A child will hold a walking toy's legs while the motor runs. The last gear must therefore drive its shaft normally and let go under overload.

- Driven by a 10-tooth pinion, module 0.6, pressure angle 20°, profile shift +0.35, at 12.05 mm centres; the reduction is 3:1. The pinion's teeth are 3.5 mm long and start level with the crank's hub face. Right behind them, on the same part, stands a wheel 15.8 mm across and 2 mm wide.
- The shaft is a hexagon, 4 mm across flats. The gear must turn and slide freely on it.
- An acetal crank fixed to the shaft has an 8 mm hub. In its face are three radial recesses, 120° apart, 0.62 mm deep and 0.84 mm wide at the bottom, with flanks leaning 55° from the axis.
- A coil spring, 6.6 mm outside and 5.2 mm inside, pushes the gear toward the hub with 12 N, and with 13.7 N once the gear has backed off by 0.6 mm. Its near end sits 6.4 mm from the hub's face.
- It must carry 24 mN m at 99 rpm and slip by about 45 mN m, greased.
- Yearly need: 200,000.

The gear itself can be half of the clutch. It has 30 teeth, and three dogs on one face fit the hub's recesses. Under overload their slopes push the gear back against the spring until they ride out.

The dogs work at a mean radius of 3.15 mm. Without friction, 12 N on 55° flanks holds 12 × 0.70 × 3.15 = 26 mN m, just above the 24 needed. As the dogs ride out the spring rises to 13.7 N, and that takes 13.7 × 0.70 × 3.15 = 30 mN m. Friction on the greased flanks and in the teeth raises the slip point, so that has to be measured.

The toothed rim is 2.5 mm wide. When it backs off by 0.6 mm it still lies within the pinion's 3.5 mm, 0.4 mm short of the wheel behind it.

A sleeve 7.4 mm across reaches back 3.9 mm, and passes the rim of that wheel with 0.4 mm to spare. It keeps the gear square on the shaft and gives the spring its seat. The 4.8 mm bore clears the hexagon's corners, which measure 4.62 mm. Acetal slides well on steel, and one moulding forms teeth, dogs and sleeve. The hub is acetal too, and that pair rubs and wears more, so the dogs need their grease.

The model, in CadQuery:

```python
"""Output wheel, drawn along z: the face of the crank's hub lies at z = -7.2, and the sleeve points to +z. It turns and slides free on the shaft's corners. The spring holds its dogs in the crank's hub, and under overload they ride out."""

import math
import cadquery as cq

DRAFT = 0.6
LAST_MODULE = 0.6
WHEEL = 30
SHIFT = 0.35
BACKLASH = 0.06
CASE_IN = 9
OUTPUT_X = (-7.2, -4.7, -0.8)
HUB = 8
DOG_HIGH, DOG_TIP, DOG_FLANK, DOGS, SLEEVE, SLEEVE_BORE = 0.6, 0.8, 55, 3, 7.4, 4.8


def polar(length, angle):
    return length * math.cos(math.radians(angle)), length * math.sin(math.radians(angle))


def gear(module, teeth, shift, addendum, low, high):
    """An involute gear with 20 degrees of pressure angle, a tooth on +x."""
    pitch, alpha, involute = module * teeth / 2, math.radians(20), lambda a: math.tan(a) - a
    base, root, tip = pitch * math.cos(alpha), pitch + module * (shift - 1.25), pitch + module * (shift + addendum)
    thick = module * (math.pi / 2 + 2 * shift * math.tan(alpha)) - BACKLASH
    half = lambda r: math.degrees(thick / (2 * pitch) + involute(alpha) - involute(math.acos(min(base / r, 1))))
    start = max(base, root)
    middle = (start + tip) / 2
    outline = cq.Workplane("XY", origin=(0, 0, low))
    for k in range(teeth):
        at = lambda r, side, k=k: polar(r, 360 * k / teeth + side * half(r))
        outline = outline.lineTo(*at(root, -1)) if k else outline.moveTo(*at(root, -1))
        if start > root:
            outline = outline.lineTo(*at(start, -1))
        outline = (
            outline.threePointArc(at(middle, -1), at(tip, -1))
            .lineTo(*at(tip, 1))
            .threePointArc(at(middle, 1), at(start, 1))
        )
        if start > root:
            outline = outline.lineTo(*at(root, 1))
    return outline.close().extrude(high - low)


low, face, sleeve = OUTPUT_X

# Wheels are shifted in, so that the centre distance holds.
wheel = gear(LAST_MODULE, WHEEL, -SHIFT, 1.15, low, face)

# The sleeve grows by the draft toward its root.
sleeve_root = SLEEVE / 2 + (sleeve - face) * math.tan(math.radians(DRAFT))
wheel = wheel.union(
    cq.Workplane("XY", origin=(0, 0, face)).circle(sleeve_root).extrude(sleeve - face, taper=DRAFT)
)

# The clutch's slanted teeth, on the hub's side.
tip = DOG_TIP / 2
foot = tip + DOG_HIGH * math.tan(math.radians(DOG_FLANK))
dog = (
    cq.Workplane("YZ", origin=(1.5, 0, 0))
    .polyline([(-foot, low), (foot, low), (tip, low - DOG_HIGH), (-tip, low - DOG_HIGH)])
    .close()
    .extrude(HUB / 2)
    .intersect(cq.Workplane("XY").circle((HUB - 0.2) / 2).extrude(-CASE_IN))
)
for k in range(DOGS):
    wheel = wheel.union(dog.rotate((0, 0, 0), (0, 0, 1), 90 + 360 * k / DOGS))

result = wheel.cut(cq.Workplane("XY").circle(SLEEVE_BORE / 2).extrude(CASE_IN, both=True))
```
